Of all the loose gears in this micro servo, this one carries the most: 52 mN m each time the output stalls. It runs in grease at 400 rpm on a fixed 1.2 mm pin, between another gear's top face, taken as height 0, and a ceiling at 5.4 mm. Both mates turn on one axis 6 mm away. The driver is a 12-tooth pinion of module 0.2, shift +0.3, from -0.35 to 1.45 mm, standing on a wheel that ends at -0.35 mm. The driven brass wheel has 32 teeth of module 0.3, shift -0.45, from 1.65 to 5.15 mm. The walls stand 5.16 mm from the pin; above 2.7 mm the room narrows to a radius of 2.03 mm on the side away from the brass wheel. Yearly quantity: 200,000.

With 6 mm centres the mates leave 48 teeth of module 0.2 for the wheel and 8 of module 0.3 for the pinion.

Eight teeth around a 1.22 mm bore leave little metal. A shift of +0.45 lifts the root diameter from 1.65 to 1.92 mm, and so the wall under the teeth from 0.21 to 0.35 mm. At stall the pinion carries at most 52 / 1.2 = 43 N over the brass wheel's 3.5 mm face: 43 / (3.5 x 0.3) = 41 MPa, and about three times that at the root. Hardened steel takes this easily.

The pinion is 4 mm long and overlaps the brass teeth at both ends. The wheel is 1.2 mm thick and stays 0.4 mm below the brass wheel. The pinion's teeth are thinned by 0.02 mm to give the backlash, so the weaker brass teeth can stay full.

Wheel and pinion are moulded as one from steel powder, because no hob could run out between them.

CAD program (build123d, mm):

```python
"""Gear C. Origin: on the pin's axis at the wheel's underside, which stands 0.05 mm above the brief's height 0."""

from collections import namedtuple
from math import acos, cos, hypot, pi, radians, sin, tan
from build123d import *

end_chamfer = 0.2
Gear = namedtuple("Gear", "module teeth shift tip face root_round thinning")
wheel_c = Gear(0.2, 48, -0.3, 9.88, 1.2, 0.06, 0.02)
pinion_c = Gear(0.3, 8, 0.45, 3.18, 4, 0.09, 0.02)  # the steel pinion gives all the backlash, and the brass teeth stay full
pressure_angle = 20
rim_w = 0.7
web_sink = 0.2
run_play, bore_chamfer = 0.02, 0.05  # of the bore on the pin; at the pinion's end of the bore
pin_d = 1.2
gear_bore = pin_d + run_play


def polar(radius, angle):
    return radius * cos(angle), radius * sin(angle)


def root_d(gear):
    return gear.module * (gear.teeth - 2.5 + 2 * gear.shift)


def flank(gear, steps=4):
    """(radius, angle from the tooth's middle) along an involute flank, from the base circle or the root's round to the tip."""
    alpha, pitch_r = radians(pressure_angle), gear.module * gear.teeth / 2
    base_r = pitch_r * cos(alpha)
    thickness = gear.module * (pi / 2 + 2 * gear.shift * tan(alpha)) - gear.thinning
    start_r = max(base_r, root_d(gear) / 2 + 1.2 * gear.root_round)
    radii = [start_r + (gear.tip / 2 - start_r) * (k / steps) ** 1.5 for k in range(steps + 1)]
    rolled = [acos(min(base_r / r, 1)) for r in radii]
    return [(r, thickness / 2 / pitch_r + tan(alpha) - alpha - tan(a) + a) for r, a in zip(radii, rolled)]


def tooth_outline(gear):
    """The section of a spur gear, with a tooth on +x."""
    side, root_r, pitch = flank(gear), root_d(gear) / 2, 2 * pi / gear.teeth
    (start_r, foot), (tip_r, land) = side[0], side[-1]
    with BuildSketch(mode=Mode.PRIVATE) as section:
        with BuildLine():
            for mid in (k * pitch for k in range(gear.teeth)):
                for hand in (-1, 1):
                    Spline(*[polar(r, mid + hand * a) for r, a in side])
                    Line(polar(root_r, mid + hand * foot), polar(start_r, mid + hand * foot))
                ThreePointArc(polar(tip_r, mid - land), polar(tip_r, mid), polar(tip_r, mid + land))
                ThreePointArc(polar(root_r, mid + foot), polar(root_r, mid + pitch / 2), polar(root_r, mid + pitch - foot))
        make_face()
        fillet(section.vertices().filter_by(lambda corner: hypot(corner.X, corner.Y) < (root_r + start_r) / 2), gear.root_round)
    return section.sketch


def turned(profile):
    """The solid of a half section (radius, z) about z."""
    with BuildPart(mode=Mode.PRIVATE) as solid:
        with BuildSketch(Plane.XZ):
            Polygon(*profile, align=None)
        revolve(axis=Axis.Z)
    return solid.part


def through_bore(diameter, length, lower, upper):
    """A bore along z with a lead-in at each mouth."""
    r = diameter / 2
    return turned([(0, 0), (r + lower, 0), (r, lower), (r, length - upper), (r + upper, length), (0, length)])


wheel = wheel_c
pinion = pinion_c
bore = gear_bore

with BuildPart() as gear:
    extrude(tooth_outline(wheel), amount=wheel.face)
    with BuildSketch(Plane.XY.offset(wheel.face)):
        Circle(root_d(wheel) / 2 - rim_w)
        Circle(pinion.tip / 2 + rim_w / 2, mode=Mode.SUBTRACT)
    extrude(amount=-web_sink, mode=Mode.SUBTRACT)
    with BuildSketch(Plane.XY.offset(wheel.face)):
        add(tooth_outline(pinion))
    extrude(amount=pinion.face)
    add(through_bore(bore, wheel.face + pinion.face, end_chamfer, bore_chamfer), mode=Mode.SUBTRACT)

result = gear.part
```
